Two plain bearings guide the nylon carriage of a document-type scanner along a hardened, ground rod of 7.96 mm diameter, one at each end of a boss 50 mm long and 17 mm across. From the boss's end face, the reamed seat is 12 mm in diameter and runs right through, and 6 mm is free outside the boss. Each bearing takes about 15 N sideways when the carriage is driven against its stop, and slides at 25 mm/s over 165 mm in a dry closed case; skew shows in the picture, so play must stay near 0.04 mm, and 600 a year are needed.

Play this small has to last, so I choose phosphor bronze on the hardened rod rather than letting the nylon run on it. Solid bronze does not lubricate itself, so the rod gets a thin film of light grease at assembly, renewed at service; run dry, the bores would wear and the play would grow. Seat and bore are turned in one chucking, which keeps them concentric.

The bore is 8.00 mm, which gives the 0.04 mm. With its flange the bush is 13.5 mm long, and the pressure is only 15 / (8 × 12.7) = 0.15 MPa. The length is there for guidance: two of these at the ends of the boss bear over some 52 mm.

Outside it measures 12.05 mm, a 0.05 mm press in the nylon, with a 0.4 mm chamfer to start it straight. A flange of 13.5 × 1.5 mm stops it at the boss's face, so both bushes sit at a known depth. Lead-ins at both ends of the bore help the rod through during assembly.

The model, in build123d:

```python
"""Bush."""

from build123d import *

LEAD_IN = 0.4
ROD_BORE = 8
BUSH_D = 12.05
BUSH_L = 12
BUSH_FLANGE_D = 13.5
BUSH_FLANGE_T = 1.5
ON_BASE = (Align.CENTER, Align.CENTER, Align.MIN)
HANGING = (Align.CENTER, Align.CENTER, Align.MAX)


def half_section(points):
    """The (radius, z) outline of a round piece."""
    with BuildSketch(Plane.XZ) as section:
        Polygon(*points, align=None)
    return section.sketch


def bore_section(d, z0, z1):
    """A through bore with a lead-in at each end."""
    r = d / 2
    return half_section([(0, z0), (r + LEAD_IN, z0), (r, z0 + LEAD_IN), (r, z1 - LEAD_IN), (r + LEAD_IN, z1), (0, z1)])


with BuildPart() as bush:
    Cylinder(BUSH_D / 2, BUSH_L, align=ON_BASE)
    chamfer(bush.edges().group_by(Axis.Z)[-1], LEAD_IN)
    Cylinder(BUSH_FLANGE_D / 2, BUSH_FLANGE_T, align=HANGING)
    revolve(bore_section(ROD_BORE, -BUSH_FLANGE_T, BUSH_L), Axis.Z, mode=Mode.SUBTRACT)

result = bush.part
```
